This is the front of a bench pump's case, 280 wide and 187 high, standing 25 mm in front of a steel wall and screwed to it from behind with five 4.2 mm tapping screws. Measured from the centreline and the lower edge, a 97 x 65 metal mount stands out through it 69 right and 126 up; a mains switch snaps in 26.5 left and 66.7 up, in a 19.4 x 13 cut-out, with live tabs reaching 20 mm back toward a 30 x 24 opening in the wall; a key board with 30 keys on six 2.9 mm screws lies 9.1 mm behind the front; a display hangs on four 2.2 mm screws, 113 x 31 apart; and each side takes two M4 inserts, 4 mm long, for a mast, 19 and 144 up. An optional door needs a seat of 123.5 x 174, 71.5 right and 93.5 up, two hinge slots of 10.4 x 3, 130.7 right and 21.2 and 172.5 up, and a recess of 9 x 24 for its catch, 2.6 left and 94 up. Cooling air enters here, solvent may splash it, and 600 are needed a year.

Fifteen screw posts, thirty key openings and a deep rim would mean long machining on every piece, so 600 a year justify a mould. Mains tabs behind the panel call for a flame-retardant grade, PC-ABS V0. Acetonitrile attacks this plastic and can crack it where it is under stress, as at screws and inserts, so the outside is painted with a solvent-resistant two-pack polyurethane; the paint only gives time to wipe a splash off, and the inside stays bare. Walls are 3.5 mm with 1 degree of draft, and the posts taper and are cored for their screws. A shroud 2 mm thick at its root surrounds the switch and reaches 31 mm behind the front face, past the ends of the tabs, so that splashes through the vents do not hit them directly. Six slots, 7 mm high, let air in low down. The mount's window is 100 x 68, leaving 1.5 mm all round. The mast pads stand 4 mm proud to seat the clamps, and are hollow behind to avoid a thick lump. This leaves 3.7 mm of plastic round the inserts, hardly more than the plain wall, and their last 0.3 mm stands free in the hollow. Keypad and name strip lie in recesses 1 mm deep, which protect their edges.

CAD program (CadQuery, mm):

```python
"""Bezel. z counts from the bench, 10 below the bezel's lower edge, and y from the front face to the rear."""

import math
import cadquery as cq

WIDTH = 280
BOTTOM = 10
TOP = 197
CORNER = 7
SIDE = WIDTH / 2
BEZEL_D, WALL, RECESS, DRAFT = 25, 3.5, 1, 1
KEYPAD, KEYPAD_R = (-75, 141.5, 118, 99), 5
DOOR = (71.5, 103.5, 123.5, 174)  # seat of an optional door
HINGE_SLOTS = [(130.7, 182.5, 10.4, 3), (130.7, 31.2, 10.4, 3)]
CATCH, LABEL, STRIP = (-2.6, 104, 9, 24), (103, 76, 30, 8.5), (-75.2, 76.7, 119, 15.6)
VENTS = [(x, 27 + 14.7 * row, w, 7) for x, w in ((-75.2, 118), (68.7, 98)) for row in range(3)]
SWITCH_AT, SWITCH_CUT = (-26.5, STRIP[1]), (19.4, 13)
SHROUD, SHROUD_WALL, SHROUD_Y = (*SWITCH_AT, 28, 21), 2, 31  # shuts the mains tabs off from vents and spills
DISPLAY, DISPLAY_HOLES, DISPLAY_Y = (-74.3, 173.2, 88.5, 14), (113, 31), 11.5
PANE, PANE_T, PANE_LEDGE = (*DISPLAY[:2], 98, 23), 1, 2.5
KEY = (13.5, 8)
KEY_PITCH = (17.2, 12.3)
FILM = 0.5
KEY_X = [-121 + KEY_PITCH[0] * n + 5.9 * (n > 1) for n in range(6)]
KEY_Z = [152.1 - KEY_PITCH[1] * n for n in range(5)]
KEYS = [(x, z) for z in KEY_Z for x in KEY_X]
KEY_BOARD_Y = 9.1
KEY_POSTS = [(KEY_X[n] + KEY_PITCH[0] / 2, KEY_Z[m] - KEY_PITCH[1] / 2) for n in (0, 2, 4) for m in (0, 3)]
DISPLAY_POSTS = [(DISPLAY[0] + i * DISPLAY_HOLES[0] / 2, DISPLAY[1] + k * DISPLAY_HOLES[1] / 2) for i in (-1, 1) for k in (-1, 1)]
BEZEL_POSTS = [(-127, 77), (-3, 180), (-52, 77), (127, 160), (127, 22)]
PAD, PAD_H, PAD_Z = 12.5, 4, (29, 154)  # for mast clamps
PAD_Y = BEZEL_D - PAD / 2
HEAD_X, HEAD_Z = 69, 144
MOUNT = (97, 65)
MOUNT_R = 9
MOUNT_DROP = 8
WINDOW = (HEAD_X, HEAD_Z - MOUNT_DROP, MOUNT[0] + 3, MOUNT[1] + 3)


def front(y):
    """The plane at depth y, seen from the front."""
    return cq.Workplane("XZ", origin=(0, y, 0))


def at(u, v):
    return cq.Location(cq.Vector(u, v, 0))


def fields(*boxes, radius=0, less=0):
    """Rectangles by middle and size."""
    sketches = []
    for u, v, w, h in boxes:
        sketch = cq.Sketch().rect(w - less, h - less)
        if radius:
            sketch = sketch.vertices().fillet(radius).reset()
        sketches.append(sketch.moved(at(u, v)))
    return sketches


def bezel_body(inset):
    """The bezel's drafted outside, or with an inset the room inside it."""
    outline = (
        cq.Sketch()
        .rect(WIDTH - 2 * inset, TOP - BOTTOM - 2 * inset)
        .vertices(">Y")
        .fillet(CORNER - inset)
        .reset()
        .vertices("<Y")
        .fillet(1.2)
        .reset()
    )
    return (
        front(BEZEL_D)
        .placeSketch(outline.moved(at(0, (TOP + BOTTOM) / 2)))
        .extrude(BEZEL_D - inset, taper=DRAFT)
    )


def keypad_outline():
    outline = cq.Sketch().rect(*KEYPAD[2:]).vertices("<X and >Y").fillet(KEYPAD_R).reset()
    return outline.moved(at(*KEYPAD[:2]))


def strip_outline():
    outline = cq.Sketch().rect(*STRIP[2:]).vertices("<X").fillet(STRIP[3] / 2 - 0.5).reset()
    return outline.moved(at(*STRIP[:2]))


def cones(places, y, r1, r2, height):
    """Cones that stand at depth y and point to the front."""
    cone = cq.Solid.makeCone(r1, r2, height)
    return front(y).pushPoints(places).eachpoint(lambda loc: cone.moved(loc), True)


def bezel_moulding():
    bezel = bezel_body(0).faces("<Y").edges().fillet(0.6)
    pads = fields(*[(side * SIDE, z, 2 * PAD_H, PAD) for side in (-1, 1) for z in PAD_Z], radius=1)
    bezel = bezel.union(front(BEZEL_D).placeSketch(*pads).extrude(PAD, taper=DRAFT))
    bezel = bezel.cut(bezel_body(WALL))
    # the pads are hollow behind
    hollows = fields(*[(side * (SIDE - WALL), z, 2 * PAD_H - 0.4, PAD - 4) for side in (-1, 1) for z in PAD_Z])
    bezel = bezel.cut(front(BEZEL_D).placeSketch(*hollows).extrude(PAD - 2, taper=DRAFT))

    for places, end, d, pilot in ((BEZEL_POSTS, BEZEL_D, 8, 3.5), (KEY_POSTS, KEY_BOARD_Y, 5.6, 2.4), (DISPLAY_POSTS, DISPLAY_Y, 5, 1.8)):
        slope = (end - WALL) * math.tan(math.radians(DRAFT))
        bezel = bezel.union(cones(places, end, d / 2, d / 2 + slope, end - WALL))
        bezel = bezel.cut(cones(places, end, pilot / 2, pilot / 2 - slope * 0.6, end - WALL + 1.3))

    shroud_h = SHROUD_Y - WALL
    bezel = bezel.union(front(WALL).placeSketch(*fields(SHROUD)).extrude(-shroud_h, taper=DRAFT / 2))
    # the room in the shroud widens to its open end
    spread = shroud_h * math.tan(math.radians(DRAFT))
    room = fields(SHROUD, less=2 * (SHROUD_WALL - spread))
    bezel = bezel.cut(front(SHROUD_Y).placeSketch(*room).extrude(shroud_h, taper=DRAFT))

    recesses = [keypad_outline(), strip_outline(), *fields(DOOR, CATCH)]
    bezel = bezel.cut(front(0).placeSketch(*recesses).extrude(-RECESS, taper=3 * DRAFT))
    for field, depth in ((LABEL, FILM), (PANE, PANE_T)):
        bezel = bezel.cut(front(RECESS).placeSketch(*fields(field)).extrude(-depth, taper=3 * DRAFT))

    openings = [
        *fields(*VENTS, radius=1),
        *fields(PANE, radius=1, less=2 * PANE_LEDGE),
        *fields(*HINGE_SLOTS),
        *fields(WINDOW, radius=MOUNT_R + 1.5),
    ]
    bezel = bezel.cut(front(0).placeSketch(*openings).extrude(-WALL, taper=DRAFT))

    bezel = bezel.cut(front(RECESS).pushPoints([SWITCH_AT]).rect(*SWITCH_CUT).extrude(RECESS - WALL))
    # wider than the keys, so that the film can flex
    return bezel.cut(front(RECESS).pushPoints(KEYS).slot2D(KEY[0] + 2, KEY[1] + 2).extrude(RECESS - WALL))


bezel = bezel_moulding()
for side in (-1, 1):
    bezel = bezel.cut(
        cq.Workplane("YZ", origin=(side * (SIDE + PAD_H), 0, 0))
        .pushPoints([(PAD_Y, z) for z in PAD_Z])
        .circle(5 / 2)
        .extrude(-side * (PAD_H + WALL + 0.5))
    )

result = bezel
```
